The 330 kg sliding door of a hammer mill runs on rollers along a rail at its foot, and a cover over the door's width has to enclose them and hold the brackets of three guide rollers; 20 mills with two doors need 40 a year. Measured out from the mill's centre plane and up from its underside, it joins the door's pan at 763 mm out and 572 mm up and two end plates whose outer faces are 1,580 mm apart, clears roller screws that reach 810 mm out, and may extend to 845 mm; at the door's middle and 633 mm to either side, a 98 mm roller, 329 mm up, must come out, with the door off its rail, behind a 284 x 178 mm lid centred 289 mm up, with screws at 256 x 152 mm, a bracket meets its inside 132 to 144 mm up, and a guide roller's M12 screw head lies at 747 mm out and 84 mm up. With the door tilted open, each bracket pushes outward with about 0.5 kN.

The skirt covers the rollers, lets them out for service and backs the guide brackets. It is one sheet of 6 mm S235, 1,580 mm long, laser-cut and folded twice.

The middle panel stands upright with its inner face at 816 mm, 6 mm clear of the roller screws. Above 388 mm the sheet leans in by 16 degrees to meet the pan. At the bottom a lip turns in by 68 mm. It partly shields the rollers from below, and stiffens the lower edge just under the brackets, where the guide rollers push.

Three windows of 220 x 124 mm let a 98 mm roller through with 13 mm to spare above and below, once it is unscrewed and lowered by 40 mm. Each lid overlaps its window by 32 mm at the ends and 27 mm above and below. The lids' M8 screws go into threads in the sheet itself, so no nuts are needed behind it.

The lip would run into the heads of the guide rollers' screws, so it has three notches, 40 mm wide and 24 mm deep.

The model, in build123d:

```python
"""Door skirt."""

from math import atan2, cos, degrees, radians, sin, tan
from build123d import *

WALL_X = 790
PAN_Y = 763
PAN_KNEE_Z = 567
SKIRT_T, SKIRT_BEND, SKIRT_Y, SKIRT_KNEE_Z, SKIRT_FOOT_Z, SKIRT_LIP = 6, 8, 822, 388, 103, (-748, 84)
COVER_Z = 289
COVER_SCREWS = (256, 152)
COVER_WINDOW = (220, 124)
ROLLER_X = (-633, 0, 633)
LIP_NOTCH = (40, 24)


def sind(a):
    return sin(radians(a))


def cosd(a):
    return cos(radians(a))


def tand(a):
    return tan(radians(a))


def bearing_to(a, b):
    return degrees(atan2(b[1] - a[1], b[0] - a[0]))


def beside(path, t):
    """The path moved by t to its left."""
    ways = [bearing_to(a, b) for a, b in zip(path, path[1:])]
    moved = []
    for (u, v), before, after in zip(path, ways[:1] + ways, ways + ways[-1:]):
        half = ((after - before + 180) % 360 - 180) / 2
        moved.append((u - t * sind(before + half) / cosd(half), v + t * cosd(before + half) / cosd(half)))
    return moved


def folded(path, t, r):
    """The section of a sheet of thickness t that lies left of the path, with bends of inner radius r."""
    other = beside(path, t)
    left = [(bearing_to(b, c) - bearing_to(a, b)) % 360 < 180 for a, b, c in zip(path, path[1:], path[2:])]
    near = [(*p, r + t * turn) for p, turn in zip(path[1:-1], left)]
    far = [(*p, r + t * (not turn)) for p, turn in zip(other[1:-1], left)]
    return [path[0], *near, path[-1], other[-1], *reversed(far), other[0]]


class Outline(BaseSketchObject):
    """A polygon of corners (u, v) or rounded corners (u, v, radius)."""

    def __init__(self, corners, mode=Mode.ADD):
        area = sum(a[0] * b[1] - b[0] * a[1] for a, b in zip(corners, [*corners[1:], corners[0]]))
        corners = list(corners if area > 0 else reversed(corners))
        points, ends, arcs = [Vector(c[0], c[1]) for c in corners], [], []
        for i, (corner, p) in enumerate(zip(corners, points)):
            if len(corner) == 2:
                ends.append((p, p))
                continue
            a, b = (points[i - 1] - p).normalized(), (points[(i + 1) % len(points)] - p).normalized()
            half = a.get_angle(b) / 2
            ends.append((p + a * corner[2] / tand(half), p + b * corner[2] / tand(half)))
            arcs.append(Edge.make_three_point_arc(ends[-1][0], p + (a + b).normalized() * corner[2] * (1 / sind(half) - 1), ends[-1][1]))
        lines = [Edge.make_line(a[1], b[0]) for a, b in zip(ends, ends[1:] + ends[:1]) if (a[1] - b[0]).length > 1e-6]
        super().__init__(Face(Wire(lines + arcs)), 0, None, mode)


def grid(us, vs):
    return [(u, v) for u in us for v in vs]


def either(size):
    return -size, size


SKIRT_PATH = [SKIRT_LIP, (SKIRT_T - SKIRT_Y, SKIRT_FOOT_Z), (SKIRT_T - SKIRT_Y, SKIRT_KNEE_Z), (-PAN_Y, PAN_KNEE_Z + 5)]  # inside
COVER_SCREW_AT = [(x + u, COVER_Z + v) for x in ROLLER_X for u, v in grid(either(COVER_SCREWS[0] / 2), either(COVER_SCREWS[1] / 2))]

with BuildPart() as skirt:
    with BuildSketch(Plane.YZ):
        Outline(folded(SKIRT_PATH, SKIRT_T, SKIRT_BEND))
    extrude(amount=WALL_X, both=True)
    with BuildSketch(Plane.XZ.offset(SKIRT_Y)):
        with Locations(*grid(ROLLER_X, [COVER_Z])):
            RectangleRounded(*COVER_WINDOW, 12)
        with Locations(*COVER_SCREW_AT):
            Circle(8 / 2)  # M8
    extrude(amount=-SKIRT_T, mode=Mode.SUBTRACT)
    with Locations(*[Pos(x, *SKIRT_LIP) * Rot(X=bearing_to(SKIRT_PATH[1], SKIRT_LIP)) for x in ROLLER_X]):
        Box(LIP_NOTCH[0], 2 * LIP_NOTCH[1], 4 * SKIRT_T, mode=Mode.SUBTRACT)  # for the guide rollers' screws

result = skirt.part
```
